An angle sensor at the back of a motor is turned to its electrical zero and then locked. Three of these parts lock it; 15,000 a year.

Datum is the shaft axis and the motor's rear face. The sensor's case has a flange 39 mm across that stands 0.2 mm proud of that face. Behind the flange is a neck, 35.5 mm across and 2.2 mm wide, and behind the neck the case is 39 mm across again. M3 threads lie in the rear face at radius 23, 120° apart. The screws' heads are 5.5 mm across, and each screw pulls with about 1 kN.

With the screws loose, the sensor must turn freely but stay in its seat. The motor's outline ends 30 mm from the axis. The sensor itself weighs only 55 g, so vibration loads are small.

The case is as wide behind the neck as before it, so the clamp has to enter from the side. It is a flat cleat, 1.9 mm thick, that slips into the 2.2 mm neck and is then screwed down. I blank it from S355 sheet and plate it.

Its nose is hollowed to a radius of 17.95 mm, to follow the neck with 0.2 mm of clearance. It overlaps the flange by 1.55 mm, so a loose clamp still keeps the sensor in its seat while it is turned.

The flange stands 0.2 mm proud, so the tightened cleat rocks onto its heel and bears on the flange's edge. With the heel 3.8 mm behind the screw and that edge 3.5 mm ahead, about 520 N of the screw's 1 kN reach the flange. The edge lies only 0.75 mm from the screw's head, which limits the bending. A width of 7.6 mm leaves 2.1 mm beside the 3.4 mm hole.

The part in CadQuery (millimetres):

```python
"""Resolver clamp. A cleat whose hollow nose lies in the resolver's neck. Origin at the screw; +x points away from the shaft."""

import cadquery as cq

M3_CLEAR = 3.4
RESOLVER_NECK_D = 35.5
CLAMP_R = 23
CLAMP_W = 7.6
CLAMP_T = 1.9

neck = (
    cq.Workplane("XY")
    .center(-CLAMP_R, 0)
    .circle(RESOLVER_NECK_D / 2 + 0.2)
    .extrude(CLAMP_T)
)

clamp = (
    cq.Workplane("XY")
    .center(-3, 0)
    .slot2D(6 + CLAMP_W, CLAMP_W)
    .extrude(CLAMP_T)
    .cut(neck)
    .edges("|Z")
    .edges("<X")
    .fillet(0.8)
)

screw_hole = cq.Workplane("XY").circle(M3_CLEAR / 2).extrude(CLAMP_T)

result = clamp.cut(screw_hole)
```
